A star cam and a sprung roller snap the main shaft of our transfer switch to off, I or II. Design the slide that carries the roller.

It runs between two plates 21 mm apart. Measure lengths from the roller axis at off and heights from the plates' mid-plane, up toward the front plate. The shaft axis is 22 mm ahead. The roller, 14 diameter by 8 wide, turns in a needle bearing on a 6 x 12 pin, centred at height +4. The cam, 7 thick, is centred at the same height.

Two springs, 19 across, push in the mid-plane, 40 mm behind the roller axis and 14 mm either side. Each gives 320 to 470 N, round a 10 mm rod that travels with the slide. Travel is 1.8 mm forward and 7.3 mm back.

The front plate, 3 thick, has a guide slot 8.2 wide, from 3.2 to 47.3 mm behind the roller axis. A crank sweeps below, up to height -3 and 43.5 mm from the shaft; its 26 mm boss rises to +0.5. Greased, indoors, 8,000 a year.

At full compression 2 x 470 = 940 N passes from the springs to the roller pin. A head 48 wide and 13 thick takes both springs and holds the two rods; a neck 14 wide carries the force forward.

The neck's underside is at -2.6, 0.4 mm above the crank. The head never comes nearer than 47 mm to the shaft, outside the crank's sweep, so it can be 20.8 high and nearly fill the gap between the plates. That matters because the roller sits 4 mm above the springs, and 940 N x 4 mm = 3.8 N m tries to tip the slide. A key 8 wide runs in the front plate's slot and keeps it straight.

The roller's slot is 8.4 wide. Each cheek holds 1.8 mm of pin: 470/(6 x 1.8) = 44 MPa.

Sintered steel suits the stepped block, as pressing forms head, neck and key together. The roller's slot and the rod holes lie across the pressing direction, so they are milled and drilled. Pin and rod holes are reamed for a press fit, to 5.99 for the pin and 9.99 for the rods. Holes 0.03 mm under size would be too tight for sintered steel: round the 6 mm pin, with only 3 mm of cheek in front of it, the hoop tension would be about 480 MPa, near the metal's strength, and the cheek could split. 0.01 mm on the pin gives about 160 MPa and still grips. The rods are bought to m6, 10.006 to 10.015, as an h8 rod could be loose; they are 0.016 to 0.025 mm larger than their holes, which gives 240 MPa at most.

CAD program (FreeCAD, mm):

```python
"""Snap slide. Origin on the roller's axis, level with the springs."""

import FreeCAD as App
import Part
from FreeCAD import Vector

PLAY = 0.2  # on each side of the roller
STEEL_PRESS = 0.01  # holes reamed to 5.99 and 9.99; a tighter pin could split its cheek
SIDES = (1, -1)
PLATE_THICK = 3
REAR_PLATE_Z = 3.5
FRONT_PLATE_Z = 27.5
PLATES_APART = FRONT_PLATE_Z - REAR_PLATE_Z - PLATE_THICK
CRANK_Z = 8
CRANK_THICK = 6
STAR_Z = 17.5
STAR_THICK = 7
NEEDLE_BEARING_BORE = 6  # shaft diameter, inside the needles
NEEDLE_BEARING_L = 8  # width
ROLLER_PIN = NEEDLE_BEARING_BORE
ROLLER_WIDE = NEEDLE_BEARING_L
ROLLER_Z = STAR_Z + (STAR_THICK - ROLLER_WIDE) / 2
SNAP_KEY = 8
SNAP_HEAD = 40
SNAP_ROD = 10
SNAP_ROD_Y = 14
SNAP_Z = FRONT_PLATE_Z - PLATES_APART / 2
SNAP_NECK, SNAP_NOSE, SNAP_BLOCK = 14, 6, 13
ROLLER_SLOT = (-8, ROLLER_Z - SNAP_Z - PLAY, ROLLER_Z + ROLLER_WIDE - SNAP_Z + PLAY)  # its floor and its two cheeks


def block(x0, x1, y0, y1, start, end, radius=0):
    solid = Part.makeBox(x1 - x0, y1 - y0, end - start, Vector(x0, y0, start))
    if radius:
        upright = [e for e in solid.Edges if e.BoundBox.XLength + e.BoundBox.YLength < 0.001]
        solid = solid.makeFillet(radius, upright)
    return solid


def snap_slide_blank():
    face, under = PLATES_APART / 2 - 0.1, CRANK_Z + CRANK_THICK + 0.4 - SNAP_Z
    neck = block(2 - SNAP_HEAD, SNAP_NOSE, -SNAP_NECK / 2, SNAP_NECK / 2, under, face, 4.5)
    head = block(-SNAP_HEAD, SNAP_BLOCK - SNAP_HEAD, -24, 24, -face, face, 2)
    key = block(2 - SNAP_HEAD, -5.5, -SNAP_KEY / 2, SNAP_KEY / 2, face, face + PLATE_THICK, 1.5)
    return neck.fuse(head).removeSplitter().fuse(key).removeSplitter()


slide = snap_slide_blank()
slide = slide.cut(block(ROLLER_SLOT[0], SNAP_NOSE, -SNAP_NECK, SNAP_NECK, *ROLLER_SLOT[1:]))
slide = slide.cut(Part.makeCylinder((ROLLER_PIN - STEEL_PRESS) / 2, 2 * PLATES_APART, Vector(0, 0, -PLATES_APART)))
for s in SIDES:
    slide = slide.cut(Part.makeCylinder((SNAP_ROD - STEEL_PRESS) / 2, SNAP_BLOCK,
                                        Vector(-SNAP_HEAD, s * SNAP_ROD_Y, 0), Vector(1, 0, 0)))

result = slide.removeSplitter()
Part.show(result)
```
